Two encoder pieces must turn with the motor's shaft. One is a glass code disc, 20 mm outside, 8 bore, 1 thick. The other is a ring magnet, 10 × 7 × 3, whose field a sensor reads from behind.

Datum: the rear face of the rear bearing's inner ring, z rearward. The shaft beyond it is 5.994 mm across, ends at z 5.95 and has an M2.5 thread in its end. The hub must also clamp the inner ring. A shim 8 mm across, 0.3 thick in the nominal case, lies between and sets the disc's height: its front face belongs at z 6.65. The magnet's rear face belongs at z 12.65; a board follows at 14.15. On the way the hub passes a fixed 10 mm hole, from z 2.95 to 4.45, and a detector board that begins at 6 mm radius.

The disc must run true to within hundredths, from cold to 80 °C, at 5,000 rpm. 20,000 a year.

Steel near the magnet would bend its field, so I use austenitic stainless 303, which also turns well. Bore and neck are turned first, and a collet on the neck keeps the disc's seat true to them.

The bore is 6.005 mm, a close slip fit on the shaft. A web 2 mm thick stands 0.5 mm clear of the shaft's end, so an M2.5 screw through it presses the hub on shim and bearing ring. The screw's head sinks in a 4.8 mm well inside the magnet, so the screw too must be austenitic stainless, A2.

The neck is 8.5 mm and clears the fixed hole by 0.75. An 11 mm flange then carries the glass and stays inside the detector's radius.

Steel grows more than glass. The seats are therefore 7.76 and 6.76 mm, which leaves 0.12 mm all round disc and magnet for soft glue. While the glue is wet, the disc can be centred on its own lines.

The model, in CadQuery:

```python
"""Disc hub. z = 0 is its front face, which lies on the shim, 0.3 behind the brief's datum."""

import cadquery as cq

LEAD_IN = 0.3  # chamfer on seats and spigots
HOUSING_END_AT = 67.2
LIP_L = 1
ENCODER_AT = HOUSING_END_AT - LIP_L
NIP = 0.15  # the bearing's rear face, the brief's datum, lies this far behind the housing's end
RETAINER_AT = HOUSING_END_AT + NIP
BASE_LEG_L = 4.1
BASE_T = 1.5
DUST_RING_AT = ENCODER_AT + BASE_LEG_L + BASE_T
DETECTOR_T = 0.8
ARRAY_T = 0.8
RETICLE_T = 0.4
CODE_GAP = 0.2
CODE_DISC_AT = DUST_RING_AT + DETECTOR_T + ARRAY_T + RETICLE_T + CODE_GAP
SHIM_T = 0.3
DISC_HUB_AT = RETAINER_AT + SHIM_T
DISC_HUB_D, DISC_HUB_BORE, DISC_HUB_FLANGE_D, DISC_SEAT_D, DISC_HUB_END_AT = 8.5, 6.005, 11, 8, 80
DISC_HUB_WEB_AT, DISC_HUB_WEB_T, DISC_HUB_WELL_D, DISC_HUB_HOLE = 73.8, 2, 4.8, 2.7
TURN_MAGNET_ID = 7
TURN_MAGNET_T = 3
SOFT_GLUE = 0.12  # a ring of silicone glue under glass and magnet takes up the hub's growth, and lets the disc be centred


def disc_hub_profile():
    """The outside of the code disc's hub, (radius, z) from its front face rearward."""
    disc, magnet, end = (at - DISC_HUB_AT for at in (CODE_DISC_AT, DISC_HUB_END_AT - TURN_MAGNET_T, DISC_HUB_END_AT))
    neck, flange, seat, tip = DISC_HUB_D / 2, DISC_HUB_FLANGE_D / 2, DISC_SEAT_D / 2 - SOFT_GLUE, TURN_MAGNET_ID / 2 - SOFT_GLUE
    return [(neck, 0), (neck, disc - 1), (flange, disc - 1), (flange, disc), (seat, disc), (seat, magnet), (tip, magnet), (tip, end - LEAD_IN), (tip - LEAD_IN, end)]


bore, web, end = DISC_HUB_BORE / 2, DISC_HUB_WEB_AT - DISC_HUB_AT, DISC_HUB_END_AT - DISC_HUB_AT
hub = (
    cq.Workplane("XZ")
    .polyline([(0, web), (bore, web), (bore, LEAD_IN), (bore + LEAD_IN, 0), *disc_hub_profile(), (0, end)])
    .close()
    .revolve(360, (0, 0, 0), (0, 1, 0))
    .faces(">Z")
    .workplane(origin=(0, 0, end))
    .cboreHole(DISC_HUB_HOLE, DISC_HUB_WELL_D, end - web - DISC_HUB_WEB_T)
)

result = hub
```
